- Finger lever that tightens the sideways slide of a camera seat on a handheld stabiliser.
- Datum: the clamp screw's axis; z = 0 at the lever's underside, pointing away from the seat.
- Screw: M4. Its straight knurl, 6.08 mm across and 3.8 mm long, starts at z = 0; below it lies a 7.4 mm collar. The seat's face is at z = −2.1.
- A camera plate passes 7.3 mm above the axis and overhangs the lever.
- Shut, the lever lies parallel to the plate; it opens 135°, swinging down.
- The screw is tightened before the lever goes on, so the lever must fit at any angle.
- Torque: about 0.25 N m from a finger push of 20 N.
- Dry use, bare hands.
- One per product, 20,000 a year.

A torque of 0.25 N m from 20 N needs 12.5 mm of leverage. The lever is 18 mm long and the finger pushes on its last 8 mm, so the push acts at about 14 mm and gives 0.28 N m.

I cast it in zinc, ream the bore and paint it. The bore is 6 mm for a 6.08 mm knurl. Pressed on, it holds by 0.08 mm of interference, at whatever angle the screw has stopped, so the lever always shuts parallel to the plate.

The hub is 10.4 mm across and 3.8 mm high, the length of the knurl. It leaves 2.1 mm under the camera plate. The arm is 6.8 mm wide and 3 mm high.

At the end a tab 7.4 mm wide rises to 6.5 mm, 2.7 mm beyond the hub, so a fingertip can catch it under the overhanging plate. The underside is flat and all sides taper away from it, so the die parts there.

CAD program (CadQuery, mm):

```python
"""Seat lever."""

import cadquery as cq

CORE_DRAFT = 2
LEVER_H = 3.8
LEVER_BORE = 6
SEAT_LEVER_LENGTH = 18

SEAT_LEVER_R = 5.2
machined = True

hub = cq.Workplane("XY").circle(SEAT_LEVER_R).extrude(LEVER_H, taper=CORE_DRAFT)

arm_length = SEAT_LEVER_LENGTH - 2
arm = (
    cq.Workplane("XY", origin=(0, -arm_length / 2, 0))
    .rect(2 * 3.4, arm_length)
    .extrude(3, taper=CORE_DRAFT)
)

pad = (
    cq.Workplane("XY", origin=(0, -SEAT_LEVER_LENGTH + 8 / 2, 0))
    .placeSketch(cq.Sketch().rect(2 * 3.7, 8).vertices().fillet(1))
    .extrude(6.5, taper=4)
)

lever = hub.union(arm).union(pad)
if machined:
    lever = lever.cut(cq.Workplane("XY").circle(LEVER_BORE / 2).extrude(LEVER_H + 0.7))

result = lever
```
